An open air channel in a robot vacuum leads from the filter to the fan and needs a roof. Datum: robot's centre, x left, y rearward, z up from the floor.

- The channel's outer corners, with their radii: (−39, 70) r2, (39, 70) r2, (39, 65.5) r0.5, (64, 65.5) r6, (110, 99) r18, (131.5, 68.5) r18, (77.5, 31) r15, (−39, 31) r15.
- Its walls end level at z = 68.4. Their outsides follow these corners at the floor and taper inward by 0.13 mm on the way up. At the top the walls are 1.47 mm thick, and their inner faces lie 1.6 mm inside the corners' outline. The channel's floor is at z = 55.6.
- The robot's top shell begins at z = 71.5.
- Inside, the pressure is up to 2,000 Pa below the room's.
- The joint must be airtight; it is never opened again.
- It is placed by hand, without a jig.

Build rate: 100,000 a year.

Suction pulls this roof on to its seat with about 2,000 Pa × 0.0056 m² = 11 N, so it needs stiffness more than fastening. The widest plain span is about 36 mm. At 1.6 mm thick the plate is stressed to less than 1 MPa and sinks about 0.05 mm, so it needs no ribs. Its top lies at z = 70, which leaves 1.5 mm under the shell.

The plate has the channel's own outline, as it is at the floor, so it covers the full 1.47 mm of the walls' tops, where it is glued all round, and overhangs them by 0.13 mm. To place it without a jig, a lip 1.2 mm deep and about 1.15 mm thick runs just inside the walls with 0.15 mm of play. Its sides taper by 3°, so it drops in easily, and it takes little from a channel nearly 13 mm deep.

ABS suits the glue. The piece is moulded in a plain two-part tool, parted at the seat.

The part in OpenSCAD (millimetres):

```openscad
// Duct lid.

$fn = 96;

THIN = 1.6;
PLAY = 0.2;
DUCT_Z = [54, 68.4];
DUCT_MOUTH = 70.2;
DUCT = [[-39, DUCT_MOUTH - PLAY, 2], [39, DUCT_MOUTH - PLAY, 2], [39, 65.5, 0.5], [64, 65.5, 6], [110, 99, 18], [131.5, 68.5, 18], [77.5, 31, 15], [-39, 31, 15]];
RIM = 1.2;
RIM_DRAFT = 3;
eps = 0.01;

function xy(p) = [p[0], p[1]];
function unit(v) = v / norm(v);

// The points of one rounded corner c between its neighbours p and n, on the outline grown by "by".
function corner(p, c, n, by) =
    let (
        u = unit(xy(p) - xy(c)),
        v = unit(xy(n) - xy(c)),
        side = u[0] * v[1] - u[1] * v[0] > 0 ? 1 : -1,  // 1: outer corner, -1: inner corner
        half = acos(u * v) / 2,
        turn = 180 - 2 * half,
        r = max(c[2] + side * by, 0),
        centre = xy(c) + unit(u + v) * max(c[2], -side * by) / sin(half),
        start = atan2(-u[0], u[1]),
        steps = r > 0 ? ceil($fn * turn / 360) : 0
    )
    steps == 0 ? [centre] :
    [for (i = [0 : steps])
        let (a = start - side * turn * i / steps)
        centre + side * r * [cos(a), sin(a)]];

// A clockwise polygon; the third number rounds that corner.
function outline(corners, by = 0) =
    let (n = len(corners))
    [for (i = [0 : n - 1])
        each corner(corners[(i + n - 1) % n], corners[i], corners[(i + 1) % n], by)];

// The duct's outline, grown by "by" at the underside of the lid; it narrows downwards, or widens if the draft is negative.
module prism(by, bottom, top, draft) {
    low = outline(DUCT, by + (bottom - DUCT_Z[1]) * tan(draft));
    high = outline(DUCT, by + (top - DUCT_Z[1]) * tan(draft));
    n = len(low);
    polyhedron(
        points = concat(
            [for (p = low) [p[0], p[1], bottom]],
            [for (p = high) [p[0], p[1], top]]
        ),
        faces = concat(
            [[for (i = [n - 1 : -1 : 0]) i]],
            [[for (i = [0 : n - 1]) n + i]],
            [for (i = [0 : n - 1]) [i, (i + 1) % n, n + (i + 1) % n]],
            [for (i = [0 : n - 1]) [i, n + (i + 1) % n, n + i]]
        )
    );
}

module plate() {
    translate([0, 0, DUCT_Z[1]])
        linear_extrude(THIN)
            polygon(outline(DUCT));
}

module rim() {
    difference() {
        prism(-THIN - 0.15, DUCT_Z[1] - RIM, DUCT_Z[1] + eps, RIM_DRAFT);
        prism(-THIN - 1.3, DUCT_Z[1] - RIM - eps, DUCT_Z[1] + 2 * eps, -RIM_DRAFT);
    }
}

union() {
    plate();
    rim();
}
```
